- A robot arm's back-up cells sit on a circuit board inside its base. This piece closes the opening they come out through, and carries the board.
- Datum: centre of the opening, x across and y up. The opening is 74 × 110 mm, in a flat 4 mm steel plate.
- M4 threads in that plate at (±30, ±62).
- The board, 64 × 100 mm, hangs 15 mm behind on four M3 spacers at (±27, ±45). It must come out together with this piece.
- Room: connector levers swing to 56 mm from the centre on one side; screw heads begin 77 mm above and below.
- Load: board and cells only, shaken by the arm's motion.
- Dusty hall, IP40. 200 a year.

A flat plate does the whole job, so I laser-cut it from 4 mm S235, tumble the edges for the fitter's hands and powder coat it against rust.

At 100 × 140 mm it overlaps the opening by 13 mm at the sides and 15 mm above and below. That covers the gap all round and stays 6 mm clear of the levers and 7 mm clear of the screw heads. The corners have a 7 mm radius.

Four 4.5 mm holes take the M4 screws. Four 3.4 mm holes let the M3 screws enter the spacers from outside, so the board is fixed to the hatch and not to the base. With 5 mm free on every side, it passes through the opening as the hatch is drawn off.

The model, in CadQuery:

```python
"""Battery hatch."""

import cadquery as cq

CLEARANCE = {3: 3.4, 4: 4.5, 5: 5.5, 6: 6.6, 8: 9, 10: 11, 12: 13.5, 16: 17.5, 20: 22}
BOARD_POSTS = [(x, y) for x in (-27, 27) for y in (-45, 45)]
HATCH = (100, 140, 4)
HATCH_SCREWS = [(x, y) for x in (-30, 30) for y in (-62, 62)]

result = (
    cq.Workplane("XY")
    .box(*HATCH, centered=(True, True, False))
    .edges("|Z")
    .fillet(7)
    .faces(">Z")
    .workplane(origin=(0, 0, HATCH[2]))
    .pushPoints(HATCH_SCREWS)
    .hole(CLEARANCE[4])
    .faces(">Z")
    .workplane(origin=(0, 0, HATCH[2]))
    .pushPoints(BOARD_POSTS)
    .hole(CLEARANCE[3])
)
```
